- Insulates the rear end of a twelve-tooth stator and carries its terminals. Datum: stack's end face z = 0, z away from the iron, angles from a tooth's middle.
- Iron: teeth 4 mm wide, bore 28 mm, slots from radius 14.9 to 24.4 with 1.8 mm mouths. A liner of 0.25 mm film insulates each slot and runs on through this part to z 1.2. Three radial slots, 1.2 × 1.7 mm, lie at radius 24.7, at 0, 120 and 240°.
- Coils lie between radii 15.5 and 23.2. Their end turns rise to z 2.4 at the inner end and 4.4 at the outer.
- Each tooth has two 0.8 × 6 mm pins at radius 24.5, ±7.5°. A coil end is wrapped 0.95 mm high on each.
- A ring-shaped board, 1.2 mm thick, rests at z 6.1 over the pins. It has three 1.3 mm holes at radius 24.5, at 0, 120 and 240°.
- Stay within 52 mm diameter; resin surrounds everything later.
- Soldering heat, 325 V, flame rating V0. 20,000 a year.

The part has to insulate, hold wire under winding tension and stand soldering, so it is moulded in PBT with 30% glass, V0 grade. Everything on it points along one axis, and a plain two-part mould makes it.

A 1.2 mm plate repeats the iron's slots. On each tooth an inner wall rises to z 3.1 and an outer one to z 4.9, both above the end turns, so the wire can't slip off.

The outer walls also take the pins, in holes of 0.75 mm and 2.9 mm deep, tight enough to hold them while the wire is wrapped. Twelve standoffs 1.2 mm high lift the board clear of the 0.95 mm wraps. Three pegs on them enter the board's holes before the pins do, which makes hand assembly easier.

Below, three pegs of 1.15 mm sit in the iron's radial slots. The slots' sides centre and clock the part, and their length takes up its moulding shrinkage.

CAD program (CadQuery, mm):

```python
"""Rear insulator. Its outer walls also carry the terminal pins, and the standoffs and pegs of the connection ring."""

import math
import cadquery as cq

DRAFT = 0.5
PLAY = 0.05
TEETH = 12
STATOR_BORE = 28
TOOTH_W, SLOT_TOP, SLOT_BOTTOM, SLOT_MOUTH, SLOT_R = 4, 14.9, 24.4, 1.8, 0.6
LOCK_R = 24.7
LOCK_D = 1.2
GUIDES = 3
TOOTH_PITCH = 360 / TEETH
END_T, END_BORE, END_PEG_L = 1.2, 28.4, 2  # the end insulators' plate and pegs
REAR_END_D = 51.6
INNER_WALL, OUTER_WALL = (1, 5.6, 1.9), (2.8, 9.4, 3.7)  # thick, wide, high; they stand above the end turns
COIL_FROM, COIL_TO = 15.5, 23.2  # along the tooth: room for 70 turns in layers, of which 60 are wound
PIN_D = 0.8
PIN_DEPTH = 2.9
PIN_R = 24.5
PIN_SKEW = 7.5
STANDOFF_D, STANDOFF_H, RING_PEG_D, RING_PEG_L = 2, 1.2, 1.2, 2.4  # the pegs find the ring before the pins do
WALL_TOP = END_T + OUTER_WALL[2]


def polar(r, angle):
    return r * math.cos(math.radians(angle)), r * math.sin(math.radians(angle))


PITCHES = [k * TOOTH_PITCH for k in range(TEETH)]
SLOT_ANGLES = [a + TOOTH_PITCH / 2 for a in PITCHES]
GUIDE_ANGLES = [k * 360 / GUIDES for k in range(GUIDES)]


def half_wedge(r, wall):
    """Half the width of one tooth's pitch at r, less a wall along its side."""
    return r * math.tan(math.pi / TEETH) - wall / math.cos(math.pi / TEETH)


def slot_corners():
    top, bottom = SLOT_TOP, SLOT_BOTTOM
    return [(u, s * half_wedge(u, TOOTH_W / 2)) for u, s in ((top, -1), (bottom, -1), (bottom, 1), (top, 1))]


MOUTH_FROM = STATOR_BORE / 2 - 1


def slot(depth):
    """One slot along +x, with its mouth."""
    mouth = cq.Workplane("XY").box(SLOT_TOP + 1 - MOUTH_FROM, SLOT_MOUTH, depth, centered=(False, True, False))
    return (
        cq.Workplane("XY")
        .polyline(slot_corners())
        .close()
        .extrude(depth)
        .edges("|Z")
        .fillet(SLOT_R)
        .union(mouth.translate((MOUTH_FROM, 0, 0)))
    )


def peg(d, length):
    """From z = 0, with a lead-in at its tip."""
    edge = d / 4
    return (
        cq.Workplane("XZ")
        .polyline([(0, 0), (d / 2, 0), (d / 2, length - math.copysign(edge, length)), (d / 2 - edge / 2, length), (0, length)])
        .close()
        .revolve(360, (0, 0, 0), (0, 1, 0))
    )


def end_insulator(outer):
    """A plate on the stack's face at z = 0, with two walls on each tooth that keep the end turns, and pegs in the guide slots."""
    body = cq.Workplane("XY").circle(outer / 2).circle(END_BORE / 2).extrude(END_T)
    cutter = slot(END_T)
    for a in SLOT_ANGLES:
        body = body.cut(cutter.rotate((0, 0, 0), (0, 0, 1), a))

    thick, wide, high = INNER_WALL
    inner = (
        cq.Workplane("XY", origin=(COIL_FROM - thick / 2, 0, END_T))
        .rect(thick, wide)
        .extrude(high, taper=DRAFT)
    )

    # the outer wall's back follows the plate's rim
    _, wide, high = OUTER_WALL
    rim_x = math.sqrt((outer / 2) ** 2 - (wide / 2) ** 2)
    rear = (
        cq.Workplane("XY", origin=(0, 0, END_T))
        .moveTo(COIL_TO, -wide / 2)
        .lineTo(rim_x, -wide / 2)
        .threePointArc((outer / 2, 0), (rim_x, wide / 2))
        .lineTo(COIL_TO, wide / 2)
        .close()
        .extrude(high, taper=DRAFT)
    )
    for a in PITCHES:
        for wall in (inner, rear):
            body = body.union(wall.rotate((0, 0, 0), (0, 0, 1), a))

    for a in GUIDE_ANGLES:
        body = body.union(peg(LOCK_D - PLAY, -END_PEG_L).translate((*polar(LOCK_R, a), 0)))
    return body


standoffs = (
    cq.Workplane("XY", origin=(0, 0, WALL_TOP))
    .polarArray(PIN_R, 0, 360, TEETH)
    .circle(STANDOFF_D / 2)
    .extrude(STANDOFF_H)
)
pin_holes = (
    cq.Workplane("XY", origin=(0, 0, WALL_TOP))
    .pushPoints([polar(PIN_R, a + skew) for a in PITCHES for skew in (PIN_SKEW, -PIN_SKEW)])
    .circle((PIN_D - PLAY) / 2)
    .extrude(-PIN_DEPTH)
)

result = end_insulator(REAR_END_D).union(standoffs)
for a in GUIDE_ANGLES:
    result = result.union(peg(RING_PEG_D, RING_PEG_L).translate((*polar(PIN_R, a), WALL_TOP + STANDOFF_H)))
result = result.cut(pin_holes)
```
